- Turns a robot's wrist through two parallel rods, one pulling while the other pushes.
- Datum: the drive's hub face; z away from the hub, mm.
- Hub: face 24 across, pilot 10 and 2 high, six M3 threads on a 15 circle, three 2.5 mm dowels on that circle at 90°, 210° and 330°, standing out 3.3.
- Rods: 4 thick and 5 wide, lying from z 0.5 to 4.5. Their eyes, 15 outside, turn on hardened pins 10 × 10 at 22 either side of the axis.
- Peak torque 28 N m, up to 50° either way from the position where crank and rods are square.
- Room: radius 31, inside a closed forearm; z 15 over the axis, falling to z 11 at radius 31 toward the forearm's two sides.
- 400 a year.

The rods lie close to the hub face, so the crank reaches over them. A round hub 22 mm across and 5 mm high stands between the rod eyes with 3.5 mm to spare; at 50° the rods themselves pass it at 22 × cos 50° − 2.5 − 11 = 0.6 mm. Two arms 5 mm thick spread out above the rods. The whole is 10 mm high and 60 mm long.

At 50° from square each rod takes 28,000 / (44 × cos 50°) = 990 N. The pins are pressed into eyes 16 mm across, which leaves 3 mm of wall on each side: 990 / (2 × 3 × 5) = 33 MPa. The rod also pulls 5 mm off the middle of the arm's thickness, which bends these walls: 990 × 5 / (2 × 3 × 5² / 6) = 198 MPa, so 231 MPa together. The press fit, 0.02 mm on the diameter, adds about 115 MPa at the bore. Some 345 MPa in all is over the 275 MPa at which 6061-T6 yields and under the 500 MPa of 7075-T6. That favours 7075-T6 over a softer alloy. The part is milled from a block in two set-ups and tumbled.

Six M3 × 12 screws sit in counterbores 4 mm deep, flush enough for the tight room. They grip 6 mm and leave 6 mm of thread. The pilot centres the crank, and the dowels carry torque beside the screws.

The model, in CadQuery:

```python
"""Wrist crank, with its two arms along y. The drive's hub face is z = 0, but here z points into the drive, against the brief's z: the crank lies at z -10 to 0."""

import math
import cadquery as cq

CLEARANCE = 3.4  # for the M3 cap screws
CAP_ROOM = 6
RUN = 0.03  # play of a pin in a reamed eye, on the diameter
PRESS = 0.02  # interference on the diameter
BOLTS = 6  # screws in each bolt circle
PIN_ANGLES = (90, 210, 330)  # three dowels between the hub's screws pin link, hub and flexspline together
PILOT = 2  # depth of the pilots between the housings
PILOT_D = 10
HUB_CIRCLE = 15
HUB_PIN = 2.5
WEB_T = 6  # under the screws of a hub
A6_Y = 35
CRANK_R, CRANK_HUB, CRANK_T = 22, 22, 5
ROD_EYE = 15
ROD_PIN = 10
FORK_Y = 40

low, high = A6_Y - FORK_Y - CRANK_T, A6_Y - FORK_Y
pins = [(0, CRANK_R), (0, -CRANK_R)]

# Circles around the hub and the two eyes, and the tangents between them
hub_r, eye_r = 25 / 2, (ROD_EYE + 1) / 2
c = (hub_r - eye_r) / CRANK_R
s = math.sqrt(1 - c**2)
hub_x, hub_y = hub_r * s, hub_r * c
eye_x, eye_y = eye_r * s, CRANK_R + eye_r * c
tip = CRANK_R + eye_r

crank = (
    cq.Workplane("XY", origin=(0, 0, low))
    .moveTo(hub_x, hub_y)
    .lineTo(eye_x, eye_y)
    .threePointArc((0, tip), (-eye_x, eye_y))
    .lineTo(-hub_x, hub_y)
    .threePointArc((-hub_r, 0), (-hub_x, -hub_y))
    .lineTo(-eye_x, -eye_y)
    .threePointArc((0, -tip), (eye_x, -eye_y))
    .lineTo(hub_x, -hub_y)
    .threePointArc((hub_r, 0), (hub_x, hub_y))
    .close()
    .extrude(high - low)
    .union(cq.Workplane("XY", origin=(0, 0, high)).circle(CRANK_HUB / 2).extrude(-high))
)

# The H7 recess for the hub's pilot, the holes for its dowels, and the eyes
crank = (
    crank.faces(">Z")
    .workplane(origin=(0, 0, 0))
    .hole(PILOT_D, PILOT + 0.2)
    .faces(">Z")
    .workplane(origin=(0, 0, 0))
    .polarArray(HUB_CIRCLE / 2, PIN_ANGLES[0], 360, len(PIN_ANGLES))
    .hole(HUB_PIN + RUN)
    .faces(">Z")
    .workplane(origin=(0, 0, 0))
    .pushPoints(pins)
    .hole(ROD_PIN - PRESS)
)

# The screws into the hub, with their heads sunk in the outer face
crank = (
    crank.faces("<Z")
    .workplane(origin=(0, 0, 0))
    .polarArray(HUB_CIRCLE / 2, 0, 360, BOLTS)
    .cboreHole(CLEARANCE, CAP_ROOM, -low - WEB_T)
)

result = crank
```
